A bar is wanted that a worker leans on to press with 9.8 kN. It passes through a 14.25 mm cross hole in a 42 mm shaft, countersunk to 18.5 mm at both mouths, and slides there to change its reach. An M8 stud clamps it from the side.

The shaft needs 162 N·m. The hand, 40 mm in from the bar's end, may give at most 800 N. The shaft's axis is 234 mm above the bench, and at a shorter setting the bar must swing past it. Soft caps 18 mm long go over both ends. They need something to snap into 8 mm from the end, and they stop the bar's end 36.5 mm from the shaft's axis.

Under abuse this piece must bend before an iron frame breaks at about two and a half times the load. Oily hands, knocks; 4,000 a year.

Reach comes first. At 800 N the hand must be 203 mm from the axis, so the bar must reach at least 243 mm, with 36.5 mm left on the far side. A length of 310 mm reaches 273 mm and brings the hand force down to 162.3 / 0.2335 = 695 N. Centred, it reaches 155 mm and swings clear of the bench.

The hole calls for 14 mm stock. Where the bar leaves the shaft, about 19 mm from the axis, bending is 695 N × 215 mm / 269 mm³ = 555 MPa. Mild steel would bend in normal use. 42CrMo4, quenched and tempered as sold, yields at 750 to 900 MPa, so it starts to bend at 1.35 to 1.6 times the load. Whether it folds before the iron breaks is to be tested. Further hardening could make it snap instead.

Both ends are rounded to 4.5 mm. A groove of 1 mm radius, 8 mm from each end, takes the cap's bead; the bending there is small. Turning the ends and zinc plating finish it.

The model, in CadQuery:

```python
"""Lever."""

import cadquery as cq

LEVER_D = 14
LEVER_L, LEVER_R = 310, 4.5  # slid out, it reaches 273 from the shaft's axis
BEAD_R, BEAD_AT = 1, 8  # a bead in each cap snaps into a groove of the lever

grooves = (
    cq.Workplane("XZ")
    .pushPoints([(LEVER_D / 2, LEVER_L / 2 - BEAD_AT), (LEVER_D / 2, BEAD_AT - LEVER_L / 2)])
    .circle(BEAD_R)
    .revolve(360, (0, 0, 0), (0, 1, 0))
)

lever = (
    cq.Workplane("XY")
    .circle(LEVER_D / 2)
    .extrude(LEVER_L / 2, both=True)
    .edges("%CIRCLE")
    .fillet(LEVER_R)
    .cut(grooves)
)

result = lever
```
